- Joins air, fuel and throttle on a 2.5 cc glow engine. Datum: where the throat (upright) crosses the throttle's axis.
- Crankcase socket: 10 mm bore, mouth 9.2 mm below, floor 19.3 mm below, then a 6.5 mm port. An O-ring of 1.5 mm cord seals the mouth, one of 1 mm cord the floor. A side bolt grips the spigot.
- Throttle barrel: 9.96 mm, with a 5.2 mm cross hole; its inner end comes to 7 mm past the datum.
- Jet tube on the barrel's axis: 2.53 mm, pressed in, with a 0.5 mm collar starting at 7.5 mm and its end at 11.2 mm.
- Needle housing: M5 x 0.5, upright, 12.5 mm along the axis, seated 10 mm up; feeds the jet tube.
- Idle screw: M2.5, leaning 30 degrees, 3.65 mm off the barrel's axis, 5.75 mm toward its open end.
- Rubber boot, 11.7 mm inside, over that end.
- Methanol, vibration; 3,000 a year.

So many bosses at odd angles would take long to mill from solid. At 3,000 a year a small die pays, so the body is cast in A380 and only its working faces are machined.

The 10 mm barrel bore ends at 8 mm, where the jet tube's collar rests, and leaves 2 mm of wall on each side. The throat is 5.2 mm at the barrel, flares to 9.5 mm for the air and opens to 6.5 mm to meet the port.

The foot lies 8 mm down and the spigot ends at 18.5 mm. That leaves 1.2 and 0.8 mm for the two O-rings, 20% squeeze each. The body's corners are rounded, so a round 13.4 mm shoulder backs the upper ring all the way round.

A 2 mm gallery leads from the needle housing's thread to the jet tube. The boot stretches over a machined 12.4 mm collar, free of the casting's parting line.

CAD program (FreeCAD, mm):

```python
"""Carburetor body."""

import math

import FreeCAD as App
import Part
from FreeCAD import Vector

FINE = 0.5


def polygon(points):
    """The flat face inside the points."""
    return Part.Face(Part.makePolygon([*points, points[0]]))


def turned(*points):
    """A round piece about Z from the (diameter, z) points of its outside."""
    half = [(0, points[0][1]), *[(d / 2, z) for d, z in points], (0, points[-1][1])]
    return polygon([Vector(x, 0, z) for x, z in half]).revolve(Vector(0, 0, 0), Vector(0, 0, 1), 360)


def hole(start, direction, *bores):
    """(diameter, depth) bores from the start along the direction."""
    return [Part.makeCylinder(d / 2, depth, start, direction) for d, depth in bores]


def tapped(d, depth, pitch):
    """The bores of a blind thread: the thread itself, and the tap drill beyond it."""
    return (d, depth), (d - pitch, depth + 2 * pitch)


SOCKET_D = 10
PORT_D = 6.5
BARREL_D, AIR_D, INTAKE_D, INTAKE_TOP, INTAKE_LIP, SPIGOT_END = 10, 5.2, 11.5, 13.5, 12.3, -18.5
BODY_NEAR, BODY_FAR, BODY_FOOT, COLLAR_D, COLLAR_L, BARREL_FLOOR = -8.25, 10.5, -8, 12.4, 2, 8
COLLAR_ROOT = 13.2  # the boot seals on the machined collar and on this shoulder
SPIGOT_ROOT = 13.4  # a round shoulder backs the upper O-ring of the spigot all round
IDLE_TILT = 30
IDLE_OFFSET = 3.65
IDLE_Y = -5.75
IDLE_FACE = 10
IDLE = App.Placement(Vector(0, 0, 0), App.Rotation(Vector(0, 1, 0), -IDLE_TILT)) * App.Placement(
    Vector(-IDLE_OFFSET, IDLE_Y, 0), App.Rotation()
)
NEEDLE_Y = 12.5
NEEDLE_BOSS = 10
NEEDLE_THREAD = 6
SPRAY_D = 2.5
GALLERY_D = 2
GALLERY_END = 13.2


def carb_body():
    """The carburetor's outside."""
    outline = [(0, BODY_FOOT - 0.3), (7, BODY_FOOT - 0.2), (7, 6.8), (0, 7.2), (-7, 6.8), (-7, BODY_FOOT - 0.2)]
    body = polygon([Vector(x, BODY_NEAR, z) for x, z in outline]).extrude(Vector(0, BODY_FAR - BODY_NEAR, 0))
    for x, z, r in ((7, BODY_FOOT - 0.2, 1.5), (7, 6.8, 1), (-7, 6.8, 1), (-7, BODY_FOOT - 0.2, 4)):
        corner = Vector(x, (BODY_NEAR + BODY_FAR) / 2, z)
        edge = min(body.Edges, key=lambda e: e.CenterOfMass.distanceToPoint(corner))
        body = body.makeFillet(r, [edge])

    lug = [
        IDLE.multVec(Vector(x, 0, z))
        for x, z in ((2.5, IDLE_FACE), (-2.7, IDLE_FACE), (-2.7, 0))
    ]
    outline = [(0, lug[0].z + 0.2), *[(p.x, p.z) for p in lug], (0, 0)]
    body = body.fuse(
        polygon([Vector(x, BODY_NEAR, z) for x, z in outline]).extrude(Vector(0, 2 * (IDLE_Y - BODY_NEAR), 0))
    )
    outline = [
        (0, BODY_NEAR), (12, BODY_NEAR + 0.3), (12, BODY_FAR - 0.3),
        (0, BODY_FAR), (-12, BODY_FAR - 0.3), (-12, BODY_NEAR + 0.3),
    ]
    body = body.common(polygon([Vector(x, y, -12) for x, y in outline]).extrude(Vector(0, 0, 24)))

    arc_start = Vector(8.6 / 2 - 3, NEEDLE_Y, -3.5)
    arc_end = Vector(8.6 / 2, NEEDLE_Y, -3.5 + 3)
    arc_middle = Vector(arc_start.x + 3 * math.sqrt(0.5), NEEDLE_Y, arc_end.z - 3 * math.sqrt(0.5))
    profile = Part.Wire([
        Part.makeLine(Vector(0, NEEDLE_Y, -3.5), arc_start),
        Part.Arc(arc_start, arc_middle, arc_end).toShape(),
        Part.makeLine(arc_end, Vector(8.6 / 2, NEEDLE_Y, NEEDLE_BOSS)),
        Part.makeLine(Vector(8.6 / 2, NEEDLE_Y, NEEDLE_BOSS), Vector(0, NEEDLE_Y, NEEDLE_BOSS)),
        Part.makeLine(Vector(0, NEEDLE_Y, NEEDLE_BOSS), Vector(0, NEEDLE_Y, -3.5)),
    ])
    needle_boss = Part.Face(profile).revolve(Vector(0, NEEDLE_Y, 0), Vector(0, 0, 1), 360)
    for piece in (
        Part.makeCylinder(COLLAR_ROOT / 2, -BODY_NEAR, Vector(0, 0, 0), Vector(0, -1, 0)),
        Part.makeCylinder(COLLAR_D / 2, COLLAR_L - BODY_NEAR, Vector(0, 0, 0), Vector(0, -1, 0)),
        turned((INTAKE_D, 0), (INTAKE_D, INTAKE_TOP - 2), (INTAKE_LIP, INTAKE_TOP - 1), (INTAKE_LIP, INTAKE_TOP)),
        Part.makeCylinder(SOCKET_D / 2 - 0.02, -SPIGOT_END, Vector(0, 0, SPIGOT_END)),
        turned((SOCKET_D, BODY_FOOT - 0.4), (SPIGOT_ROOT, BODY_FOOT - 0.2), (SPIGOT_ROOT, 0)),
        needle_boss,
    ):
        body = body.fuse(piece).removeSplitter()
    return body


throat = turned((PORT_D, SPIGOT_END), (AIR_D, -6), (AIR_D, 6), (INTAKE_D - 2, INTAKE_TOP))
foot = Part.makeCylinder((SOCKET_D + 16) / 2, 1, Vector(0, 0, BODY_FOOT - 1)).cut(
    Part.makeCylinder(SOCKET_D / 2 - 0.02, 1, Vector(0, 0, BODY_FOOT - 1))
)
barrel = hole(
    Vector(0, BODY_NEAR - COLLAR_L, 0),
    Vector(0, 1, 0),
    (BARREL_D, BARREL_FLOOR - BODY_NEAR + COLLAR_L),
    (SPRAY_D, GALLERY_END - BODY_NEAR + COLLAR_L),
)
needle = hole(
    Vector(0, NEEDLE_Y, NEEDLE_BOSS),
    Vector(0, 0, -1),
    *tapped(5, NEEDLE_THREAD, FINE),
    (GALLERY_D, NEEDLE_BOSS),
)
idle = hole(
    IDLE.multVec(Vector(0, 0, IDLE_FACE)),
    IDLE.Rotation.multVec(Vector(0, 0, -1)),
    (2.5, IDLE_FACE - 1),
)

result = carb_body()
for tool in (throat, foot, *barrel, *needle, *idle):
    result = result.cut(tool)
result = result.removeSplitter()
Part.show(result)
```
